This upright hangs the hinge end of a press brake box punch in the ram's clamp; 100 are needed a year. With z measured up the hinge axis from its foot, the ram seats at z = 122 beside a tang 20 mm thick and 40 high, with 90° grooves 8 mm wide in both faces at z = 146 and two 5 mm pins, 40 mm apart, set 10 mm into the front at z = 136. A 70 x 28 mm block turns against the foot and pushes up with 34 kN, mostly at one end, while its shaft runs in bushes of 18 mm (z = 1 to 11) and 14 mm outside diameter (z = 57 to 67), and its 8 mm tail ends at z = 98.5, above a 20 mm thrust washer seated at z = 76, with springs and a 13 mm nut fitted from the rear.

The 34 kN should run straight from foot to shoulders, so the piece is a 70 x 28 mm bar of tempered C45, milled, with the foot hardened, and foot and shoulders ground.

The bore steps down from the foot: 18, 16.5, 14, then 10 mm. Both bushes enter from below, each stops on a shoulder, and their seats can be ground in line.

The nut needs a spanner, so a pocket 40 mm wide, 33 high and 25 deep opens to the rear. It leaves 15 mm of steel on each side and 3 mm in front. If one side carries everything at its outer edge, it sees 34,000/(15 × 28) = 81 N/mm² plus about 240 from bending, against a yield of 500. The order for the steel must name that yield, as tempered C45 this thick is often sold with less.

At the tang's root a 1 mm radius undercut clears the grinding wheel and the clamp's edge. The grooves have round bottoms.

CAD program (CadQuery, mm):

```python
"""Pivot upright."""

import cadquery as cq

HEIGHT = 220  # of the whole punch, from the shoulders down to its working tip
WIDTH = 70  # this upright and the block under it
THICK = 28
EDGE = 0.5
BLADE_H = 48
TANG_T, TANG_H, TANG_EDGE = 20, 40, 1
GROOVE_Z, GROOVE_W, GROOVE_R = 24, 8, 1.5
UNDERCUT, UNDERCUT_R = 0.5, 1  # at the root, for the grinding wheel and the clamp's edge
PIN_D = 5
PIN_Z = 14
PIN_SPACING = 40
PIN_IN = 10
BLOCK_H = 50
BUSH_D, BUSH_Z, UPPER_BUSH_D, UPPER_BUSH_Z, BUSH_L = 18, 1, 14, 57, 10  # each is pressed to a shoulder
BORE_D = 16.5  # between the bushes
TAIL_HOLE_D = 10
POCKET_W, POCKET_H, POCKET_DEPTH, POCKET_R, POCKET_Z = 40, 33, 25, 7, 76  # for nut and spanner, in the rear
JOINT_Z = BLADE_H + BLOCK_H
PIVOT_H = HEIGHT - JOINT_Z
ON_BASE = (True, True, False)


def upright(shoulder):
    """A bar with the tang, standing on its foot."""
    bar = (
        cq.Workplane("XY")
        .box(WIDTH, THICK, shoulder, centered=ON_BASE)
        .edges("not(|Y and >Z)")
        .chamfer(EDGE)
    )
    tang = (
        cq.Workplane("XY", origin=(0, 0, shoulder))
        .box(WIDTH, TANG_T, TANG_H, centered=ON_BASE)
        .edges("not <Z")
        .chamfer(EDGE)
    )
    cuts = (
        cq.Workplane("YZ", origin=(0, 0, shoulder))
        .moveTo(TANG_T / 2, GROOVE_Z)
        .polygon(4, GROOVE_W)
        .extrude(WIDTH / 2, both=True)
        .edges("<Y")
        .fillet(GROOVE_R)
        .moveTo(TANG_T / 2, TANG_H)
        .polygon(4, 2 * TANG_EDGE)
        .extrude(WIDTH / 2, both=True)
        .moveTo(TANG_T / 2 + UNDERCUT_R - UNDERCUT, UNDERCUT_R - UNDERCUT)
        .circle(UNDERCUT_R)
        .extrude(WIDTH / 2, both=True)
    )
    return (
        bar.union(tang)
        .cut(cuts)
        .cut(cuts.mirror("XZ"))
        .copyWorkplane(cq.Workplane("XZ", origin=(0, -TANG_T / 2, shoulder + PIN_Z)))
        .rarray(PIN_SPACING, 1, 2, 1)
        .hole(PIN_D, PIN_IN + 1)
    )


pocket = (
    cq.Workplane("XZ", origin=(0, THICK / 2, POCKET_Z + POCKET_H / 2))
    .rect(POCKET_W, POCKET_H)
    .extrude(POCKET_DEPTH)
    .edges("|Y")
    .fillet(POCKET_R)
)

result = (
    upright(PIVOT_H)
    .copyWorkplane(cq.Workplane("YX"))
    .cskHole(BUSH_D, BUSH_D + 2 * EDGE, 60, BUSH_Z + BUSH_L)
    .copyWorkplane(cq.Workplane("YX"))
    .cboreHole(TAIL_HOLE_D, BORE_D, UPPER_BUSH_Z - 1, POCKET_Z)
    .copyWorkplane(cq.Workplane("YX", origin=(0, 0, UPPER_BUSH_Z - 1)))
    .cskHole(UPPER_BUSH_D, BORE_D, 140, BUSH_L + 1)
    .cut(pocket)
)
```
